A propeller motor's rotor needs a shaft, 3,000 a year. Heights are from the motor's mounting face. Two bearings of 6 mm bore lie at 3.8 to 9.8 and 13.3 to 19.3, with a spacer of 6.1 mm bore between their inner rings. The aluminium cap has a 6 mm bore from 19.3 to 28.3, then a recess of 7.5 mm up to the propeller's seat at 30. Propellers have a 6 mm bore and hubs of 3 to 5 mm. Below the bearings, a 0.7 mm circlip lies against the lower one, and a washer recessed to 1.9 takes a countersunk M3 screw whose tip reaches 8.4. The screw clamps the bearings against the cap with 1 kN; thrust is 65 N. Torque bypasses the shaft. The motor flies in rain.

No torque passes, so this shaft only centres and holds. Stainless 420 resists rain and hardens for the journals, which are turned with stock and ground to 6 mm. The seat in the cap is 6.02 mm for a press, and it starts 1 mm above the bearing so that the bearings still slide on. The stub is 5.98 mm and stands 4.9 mm above the seat to centre the propeller.

A flange of 7.2 × 1.5 mm stops the cap from lifting off. Inside the recess and past its chamfered bore, 6.5 mm² bear, so the full 1 kN gives 154 MPa, under the aluminium's 276. The foot ends at 2.2, 0.3 short of the washer, so the screw clamps the bearings and not the shaft. The circlip's groove is 1.1 mm wide for the same reason: the clip touches its wall only if the screw is lost.

The part in CadQuery (millimetres):

```python
"""Shaft. Its foot is at z = 0, which is 2.2 above the motor's mounting face; the sizes named _Z are heights from that face."""

import math
import cadquery as cq

SEAT_Z = 30  # propeller seat
TIP_Z = 34.9
LEAD_IN = 0.3  # chamfer where pieces go together
EDGE = 0.2  # broken edge
DRILL_POINT = 140
SHAFT_D = 6
BEARING_W = 6
WASHER_Z = 0.4  # washer and screw are sunk this far into the motor from its mounting face
WASHER_T = 1.5
WASHER_SKIRT = 1.2
TAKE_UP = 0.3  # the washer stays this far off the shaft's end, and the clip off its groove's upper wall, for the bearings' widths
CLIP_T, CLIP_GROOVE_D, CLIP_LAND = 0.7, 5.7, 0.8  # DIN 471; the clip meets the land only if the screw is lost, and then keeps the rotor on
FOOT_Z = WASHER_Z + WASHER_T + TAKE_UP
CLIP_Z = WASHER_Z + WASHER_T + WASHER_SKIRT
LOWER_BEARING_Z = CLIP_Z + CLIP_T
CLIP_GROOVE_W = LOWER_BEARING_Z + TAKE_UP - FOOT_Z - CLIP_LAND
UPPER_BEARING_Z = 13.3
NOSE_Z = UPPER_BEARING_Z + BEARING_W
M3 = 3
M3_PITCH = 0.5
FLANGE_D = 7.2
FLANGE_T = 1.5
FLANGE_SUNK = 0.2  # the propeller sits on the cap, never on the flange
SHAFT_PRESS, STUB_PLAY, PRESS_FROM_Z = 0.02, 0.02, NOSE_Z + 1  # the stub centres a propeller with a 6 mm bore
SHAFT_L = TIP_Z - FOOT_Z
SHAFT_TAP, SHAFT_DRILL, SHAFT_SINK_D = 7.5, 9, 3.8


def section(points):
    """Half section through the axis, from (radius, height) points."""
    return cq.Workplane("XZ").polyline(points).close()


def tapped_hole(d, pitch, tap, drill, sink_d):
    """What a blind tapped hole takes away; its mouth is at the origin and it runs along +z."""
    core = (d - pitch) / 2
    point = core / math.tan(math.radians(DRILL_POINT / 2))
    return section(
        [(0, 0), (sink_d / 2, 0), (d / 2, (sink_d - d) / 2), (d / 2, tap), (core, tap), (core, drill), (0, drill + point)]
    ).revolve(360, (0, 0), (0, 1))


def shaft_outline(stock=0):
    """(radius, height) from the foot to the tip, without the clip groove; stock is left on the ground diameters."""
    journal, seat, stub = ((SHAFT_D + fit) / 2 + stock for fit in (0, SHAFT_PRESS, -STUB_PLAY))
    seat_from, top = PRESS_FROM_Z - FOOT_Z, SEAT_Z - FLANGE_SUNK - FOOT_Z
    return [(SHAFT_D / 2 - EDGE, 0), (journal, EDGE + stock), (journal, seat_from - LEAD_IN), (seat, seat_from), (seat, top - FLANGE_T),
            (FLANGE_D / 2, top - FLANGE_T), (FLANGE_D / 2, top), (stub, top), (stub, SHAFT_L - LEAD_IN - stock), (stub - stock - LEAD_IN, SHAFT_L)]


clip_groove = (
    cq.Workplane("XY", origin=(0, 0, CLIP_LAND))
    .circle(SHAFT_D)
    .circle(CLIP_GROOVE_D / 2)
    .extrude(CLIP_GROOVE_W)
)

shaft = (
    section([(0, 0), *shaft_outline(), (0, SHAFT_L)])
    .revolve(360, (0, 0), (0, 1))
    .cut(clip_groove)
    .cut(tapped_hole(M3, M3_PITCH, SHAFT_TAP, SHAFT_DRILL, SHAFT_SINK_D))
)

result = shaft
```
